- The fixed inner length of a drone's arm, between the body and a folding hinge.
- Datum: the tube's inner end; distances run outward along its axis.
- Body: a 35.1 mm bore from 0 to 66 mm, with a stop at 0. A vertical 5.2 mm bolt hole crosses the axis at 34 mm.
- Hinge: a 35.1 mm bore from 144 to 188 mm, with a stop at 188 that leaves a 28 mm opening for the loom. It has 3.3 mm holes at the top and bottom, at 154 and 176 mm.
- A 9 mm cable loom runs inside and must pass beside the M5 bolt.
- The rotor pulls up with 118 N at 617 mm.
- Pesticide mist and rinsing.
- 1,800 a year, six to a machine; cost matters more than the last grams.

Both sockets call for a 35 mm tube, 188 mm long, which leaves material and wall to choose. Aluminium 6061-T6 with a 1.5 mm wall weighs about 80 g. Carbon would save some 35 g on so short a piece, at a higher price.

Bending is greatest where the tube leaves the body: 118 N × 551 mm / 1,268 mm³ = 51 MPa. At the first pair of hinge holes, which lie in the most stressed fibres, it is 55 N·m / 1,109 mm³ = 49 MPa. Both are far below the alloy's yield.

The 32 mm bore leaves 13.5 mm on each side of the M5 bolt, enough for the 9 mm loom.

The tube is sawn from stock and drilled in a jig, because the bolt hole and the hinge holes together set the hinge upright. Tumbling takes off the burrs that would cut the loom, and anodising protects it from the spray.

CAD program (FreeCAD, mm):

```python
"""Inner tube."""

import math
import FreeCAD as App
import Part
from FreeCAD import Vector

M5_CLOSE = 5.2
ROOT_BOLT = 118
INNER_D, INNER_WALL, INNER_FROM, INNER_TO = 35, 1.5, 84, 272
RIVET_XS = (238, 260)
RIVET_ANGLES = (90, 270)
RIVET_D = 3.3


def polar(radius, angle):
    return radius * math.cos(math.radians(angle)), radius * math.sin(math.radians(angle))


def tube(outside, bore, length):
    return Part.makeCylinder(outside / 2, length).cut(Part.makeCylinder(bore / 2, length))


INNER_L = INNER_TO - INNER_FROM

part = tube(INNER_D, INNER_D - 2 * INNER_WALL, INNER_L)
# Lay the tube along x, with its seam on +y, clear of the holes
part.Placement = App.Placement(Vector(0, 0, 0), App.Rotation(Vector(1, 1, 1), 120))

holes = [Part.makeCylinder(M5_CLOSE / 2, 2 * INNER_D, Vector(ROOT_BOLT - INNER_FROM, 0, -INNER_D))]
for x in RIVET_XS:
    for angle in RIVET_ANGLES:
        holes.append(Part.makeCylinder(RIVET_D / 2, INNER_D, Vector(x - INNER_FROM, 0, 0), Vector(0, *polar(1, angle))))

for hole in holes:
    part = part.cut(hole)

result = part
Part.show(result)
```
